Design the support that holds a laser scan head on its bed and lines it up with the incoming beam.

Datum: the beam's axis, x across, z up.
- The bed's face is at z = -85. It is 4 thick, and M6 screws come up through it at x = ±42.
- The head's flat back covers x and z from -27 to 51, with M5 threads at (-15, 38) and (39, 38).
- The beam arrives in a tube with a 19.9 spigot, which goes on into the head's own 20 bore.
- A motor body of 20 at (30, 0) sticks 7 out of the head's back.
- The head weighs about 1.7 kg with its camera; allow jolts of 5 g.
- The mirrors must not shift. Dusty air, 160 a year.

Strength hardly matters: 1.7 kg at 5 g is 83 N, and 85 mm up that puts about 4 N/mm² into the foot. What sets the thickness is the M6 thread in the lower edge. A 10 mm plate leaves 2 mm on each side of it, so the stand can be one flat piece with no welded foot to warp. The threads are 14 deep; an M6 × 16 screw uses 12 of that.

It is 6061-T6, laser cut, then drilled and tapped. The foot is 104 wide for the screws at ±42, and one side slopes in to the head's width above.

A 20.2 hole takes the spigot, which runs on into the head and so lines up tube, stand and head. The second hole is 21, to clear the motor body. Two 5.5 holes take the head's screws.

The model, in CadQuery:

```python
"""Head stand."""

import cadquery as cq

BED_TOP = 700
HEAD_SIDE = 78
BEAM_AXIS = 785
HEAD_OFF = 12
HEAD_LO, HEAD_HI = HEAD_OFF - HEAD_SIDE / 2, HEAD_OFF + HEAD_SIDE / 2
MIRROR_GAP = 30
GALVO_D = 20
HEAD_SCREWS = [(-15, 38), (39, 38)]
STAND_T = 10
FOOT_PITCH = 84
PITCH = {3: 0.5, 4: 0.7, 5: 0.8, 6: 1, 8: 1.25, 10: 1.5, 12: 1.5, 14: 2, 16: 2, 22: 1.5, 45: 1.5}
CLEAR = {3: 3.4, 4: 4.5, 5: 5.5, 6: 6.6, 8: 9, 10: 11, 14: 15.5, 16: 17.5}


def blind_taps(body, plane, points, d, depth):
    """Threads with their tap drill three pitches deeper."""
    return (
        body.copyWorkplane(plane)
        .pushPoints(points)
        .circle(d / 2)
        .cutBlind(depth)
        .copyWorkplane(plane)
        .pushPoints(points)
        .circle(round(d - PITCH[d], 1) / 2)
        .cutBlind(depth + 3 * PITCH[d])
    )


def both(size):
    return (-size / 2, size / 2)


BED_Z = BED_TOP - BEAM_AXIS


def make_head_stand():
    corners = [(-52, BED_Z), (52, BED_Z), (52, HEAD_HI - 3), (HEAD_LO, HEAD_HI - 3), (HEAD_LO, BED_Z + 45), (-52, BED_Z + 28)]
    stand = cq.Workplane("XZ").polyline(corners).close().extrude(STAND_T / 2, both=True).edges("|Y").fillet(3)
    front = cq.Workplane("XZ", origin=(0, -STAND_T / 2, 0))
    for spots, d in (([(0, 0)], 20.2), ([(MIRROR_GAP, 0)], GALVO_D + 1), (HEAD_SCREWS, CLEAR[5])):
        stand = stand.copyWorkplane(front).pushPoints(spots).hole(d)
    foot = cq.Workplane("XY", origin=(0, 0, BED_Z))
    return blind_taps(stand, foot, [(x, 0) for x in both(FOOT_PITCH)], 6, 14)


result = make_head_stand()
```
